Wanted: the wheel that drives a rubber track. z = 0 is the track's middle plane.

- Track: pitch 72, moved 720 per turn. Its holes are 40 long and 30 wide. The track rests on the wheel between the teeth, its cords 12 above that surface. Two rows of guide horns, 28 high, stand 34 apart.
- Shaft: 35 mm, with a key 10 wide and 80 long that stands 3 proud, its middle at z = 0. The key must not rattle.
- Spacers 44 across bear on the hub at z ±45.
- Torque: 120 N m lasting, 240 N m peak, both ways.
- Stones and mud get between wheel and track.
- 300 a year.

A travel of 720 per turn at a pitch of 72 means ten teeth, with the cords at a radius of 114.6 and the track resting at 102.6.

Teeth, web and a long hub in one piece suit a sand casting, and ductile iron stands the knocks of stones. The mould parts at z = 0, with 2° of draft on the tooth sides. The teeth stay as cast.

Each is 24 wide, 3 less than the hole on each side, and 33 long at the root, which leaves 7 for mud and wear. If one tooth takes the whole peak, 2.1 kN at its tip, 21 mm up, its root sees about 10 MPa.

The web is 14 thick with five holes. The hub is 66 across and turned to 60 at both ends. Its 90 mm length carries the whole key, which bears 75 MPa at peak. An M8 set screw through the hub presses on the key and keeps it quiet.

The model, in FreeCAD:

```python
"""Sprocket."""

import math
import FreeCAD as App
import Part
from FreeCAD import Vector

ENDS = (-1, 1)  # toward -z, then +z
TRACK_PITCH = 72
TRACK_IN, TRACK_OUT = 12, 4  # roller path, and floor of the tread
DRAFT = 2
SPROCKET_TEETH = 10
SPROCKET_W = 24
TOOTH_H, TOOTH_ROOT, TOOTH_TIP = 21, 33, 12
SPROCKET_RIM_IN, SPROCKET_WEB, SPROCKET_HUB_D, SPROCKET_HALF = 172, 14, 66, 45
SPROCKET_GRIP = (60, 20)  # turned on both ends of the hub
SET_SCREW, SET_SCREW_AT = (8, 10), 33  # bears on the key, from the middle of the hub
SPROCKET_HOLES, SPROCKET_HOLE_D, SPROCKET_HOLE_PCD = 5, 32, 116
SHAFT_D = 35
SPROCKET_KEY = (10, 8, 80, 5)
HUB_KEYWAY = 3.3
SPROCKET_R = SPROCKET_TEETH * TRACK_PITCH / (2 * math.pi)
SPROCKET_ROOT = SPROCKET_R - TRACK_IN
Z = Vector(0, 0, 1)


def polar(r, angle):
    return Vector(r * math.cos(math.radians(angle)), r * math.sin(math.radians(angle)), 0)


def mirrored(half):
    """An outline (r, z) that is the same on both sides of z = 0."""
    return [*half, *[(r, -z) for r, z in reversed(half) if z]]


def turned(outline):
    points = [Vector(r, 0, z) for r, z in outline]
    return Part.Face(Part.makePolygon(points + points[:1])).revolve(Vector(0, 0, 0), Z, 360)


def ring(bore, d, length, z):
    base = Vector(0, 0, z)
    return Part.makeCylinder(d / 2, length, base).cut(Part.makeCylinder(bore / 2, length, base))


def slope(height):
    return height * math.tan(math.radians(DRAFT))


def corners(points):
    """Each point of a counterclockwise outline, with the inward normals of the sides before and after it."""
    normals = [Z.cross(q - p).normalize() for p, q in zip(points, points[1:] + points[:1])]
    return list(zip(points, normals[-1:] + normals[:-1], normals))


def mitre(p, before, after, inset):
    return p + (before + after) * (inset / (1 + before.dot(after)))


def drafted_down(points, height):
    """The outline drafted toward -z, with sharp inner corners."""
    low = [mitre(*corner, slope(height)) - Z * height for corner in corners(points)]
    return Part.makeLoft([Part.makePolygon(p + p[:1]) for p in (low, points)], True, True)


def drafted_up(points, height):
    """The outline drafted toward +z, with a cone at each inner corner."""
    inset, up = slope(height), Z * height
    faces, arcs, ends = [], [], []
    for p, before, after in corners(points):
        if before.cross(after).z < 0:
            start, end = p + before * inset + up, p + after * inset + up
            middle = p + (before + after).normalize() * inset + up
            arcs.append([Part.Arc(start, middle, end).toShape()])
            angle = math.degrees(before.getAngle(after))
            faces.append(Part.LineSegment(p, start).toShape().revolve(p, Vector(0, 0, -1), angle))
        else:
            start = end = mitre(p, before, after, inset) + up
            arcs.append([])
        ends.append((start, end))
    rim = []
    for i, p in enumerate(points):
        j = (i + 1) % len(points)
        a, b = ends[i][1], ends[j][0]
        rim += [*arcs[i], Part.LineSegment(a, b).toShape()]
        faces.append(Part.Face(Part.makePolygon([p, points[j], b, a, p])))
    faces.append(Part.Face(Part.makePolygon(points + points[:1])))
    faces.append(Part.Face(Part.Wire(rim)))
    return Part.makeSolid(Part.Shell(faces))


def sprocket_blank(stock=0.0):
    """The sprocket without its bore, a tooth toward -y; stock is left on the hub's faces."""
    half, side, web, hub = SPROCKET_HALF + stock, SPROCKET_W / 2, SPROCKET_WEB / 2, SPROCKET_HUB_D / 2
    foot = math.sqrt(SPROCKET_ROOT**2 - TOOTH_ROOT**2 / 4)
    flank = [(foot, TOOTH_ROOT / 2), (SPROCKET_R + TRACK_OUT / 2, TOOTH_ROOT / 3), (SPROCKET_ROOT + TOOTH_H, TOOTH_TIP / 2)]
    tooth = [Vector(r, -w, 0) for r, w in flank] + [Vector(r, w, 0) for r, w in reversed(flank)]
    tooth += [polar(SPROCKET_ROOT, 180 / SPROCKET_TEETH + a) for a in (-4, 4)]
    teeth = [App.Rotation(Z, 360 / SPROCKET_TEETH * k - 90).multVec(p) for k in range(SPROCKET_TEETH) for p in tooth]
    sprocket = drafted_down(teeth, side).fuse(drafted_up(teeth, side)).removeSplitter()

    for way in ENDS:
        dish = Part.makeCone(SPROCKET_RIM_IN / 2 - 4, SPROCKET_RIM_IN / 2, side - web, Vector(0, 0, way * web), Vector(0, 0, way))
        corner = [e for e in dish.Edges if isinstance(e.Curve, Part.Circle) and abs(e.CenterOfMass.z) < side - 1]
        sprocket = sprocket.cut(dish.makeFillet(4, corner))

    sprocket = sprocket.fuse(turned(mirrored([(0, half), (hub - slope(half - web), half), (hub, web + 4), (hub + 4, web)]))).removeSplitter()

    hole = turned(mirrored([(0, side), (SPROCKET_HOLE_D / 2 + 2 * slope(side), side), (SPROCKET_HOLE_D / 2, 0)]))
    for k in range(SPROCKET_HOLES):
        sprocket = sprocket.cut(hole.translated(polar(SPROCKET_HOLE_PCD / 2, 360 / SPROCKET_HOLES * k)))
    return sprocket


r = SHAFT_D / 2
sprocket = sprocket_blank()
sprocket = sprocket.cut(turned(mirrored([(0, SPROCKET_HALF), (r + 0.8, SPROCKET_HALF), (r, SPROCKET_HALF - 0.8)])))
for way in ENDS:
    z = way * (SPROCKET_HALF - SPROCKET_GRIP[1] / 2) - SPROCKET_GRIP[1] / 2
    sprocket = sprocket.cut(ring(SPROCKET_GRIP[0], 2 * SPROCKET_HUB_D, SPROCKET_GRIP[1], z))
keyway = Part.makeBox(SPROCKET_KEY[0], r + HUB_KEYWAY, 2 * SPROCKET_HALF, Vector(-SPROCKET_KEY[0] / 2, -(r + HUB_KEYWAY), -SPROCKET_HALF))
sprocket = sprocket.cut(keyway)
sprocket = sprocket.cut(Part.makeCylinder(SET_SCREW[0] / 2, SPROCKET_HUB_D, Vector(0, 0, SET_SCREW_AT), Vector(0, -1, 0)))

result = sprocket.removeSplitter()
Part.show(result)
```
